When a robot's turret overruns, a 10 mm pin on it strikes a stop in the fixed base. Design the piece that takes the blow from either side and hands it to a buffer. One per robot, 500 a year.

Heights count from the base's deck; radii from the turret's axis. The pin travels at radius 63 and its lower end is at +7, with a 1 mm chamfer. The piece stands in a pocket from radius 44 to 70. Its foot rests at −33 in a notch 9 mm wide at the floor, which flares to 16 mm at −22 so that the piece can tilt. A buffer 20 × 20 × 12 mm lies on each flank, glued to it and to the pocket's wall, from −20 to 0, centred at radius 58; the pocket there is 32 mm wide.

The reducer's body, of radius 45, turns beside the piece and reaches down to −1. Turning overhead are screw heads at +6 out to radius 54.5, a flange at +10 out to radius 57.5, and more heads at +14 around radius 64. The blow is 4.5 kN.

The piece works as a lever: the foot stays in its notch, the pin pushes the top and a buffer gives way in between. An 8 mm plate fits the notch with 1 mm to spare and fills the pocket between the two buffers.

It is 22 mm wide where the buffers bear, from radius 47 to 69, which leaves 2 mm to the reducer's body. Above +3 mm only a 10 mm tip rises, at radius 59 to 69, to +12. The tip overlaps the pin by 5 mm, passes 1.5 mm outside the flange and stays 2 mm under the outer heads. The shoulder beside it ends at +1 to +3, below the inner heads.

The plate bends most between the buffers. With the buffer's force taken at its middle, 20 mm below the pin's, that is 4,500 N × 20 mm / (22 × 8² / 6) = 383 MPa. Mild steel would take a permanent bend, so I use 42CrMo4, quenched and tempered, which yields at 750 MPa or more. Soft-annealed plate won't do: it would have next to no margin. The flat outline is laser-cut.

The model, in FreeCAD:

```python
"""Stop rocker, drawn lying flat: x is minus the radius from the turret's axis, y the height over the base's underside (the deck is at 58), z the thickness."""

import math
import FreeCAD as App
import Part
from FreeCAD import Vector

DECK_Z1 = 58
ROCKER_X, ROCKER_Z, ROCKER_T, ROCKER_TIP = (-69, -47), (25, 70), 8, 10  # it stands in a pocket of the deck, between two buffers


def outline(corners):
    """A face through the corners (x, y, radius)."""
    stops = []
    for k, (x, y, r) in enumerate(corners):
        p = Vector(x, y, 0)
        a = (Vector(*corners[k - 1][:2]) - p).normalize()
        b = (Vector(*corners[(k + 1) % len(corners)][:2]) - p).normalize()
        half = a.getAngle(b) / 2
        middle = (a + b).normalize()
        stops.append((p + a * (r / math.tan(half)), p + middle * (r / math.sin(half) - r), p + b * (r / math.tan(half))))
    edges = []
    for stop, following in zip(stops, stops[1:] + stops[:1]):
        edges.append(Part.Arc(*stop).toShape())
        edges.append(Part.LineSegment(stop[-1], following[0]).toShape())
    return Part.Face(Part.Wire(edges))


(x0, x1), (foot, top) = ROCKER_X, ROCKER_Z

result = outline([(x0, foot, 2), (x1, foot, 2), (x1, DECK_Z1 + 1, 2), (x0 + ROCKER_TIP, DECK_Z1 + 3, 3), (x0 + ROCKER_TIP, top, 1), (x0, top, 1)]).extrude(Vector(0, 0, ROCKER_T))
Part.show(result)
```
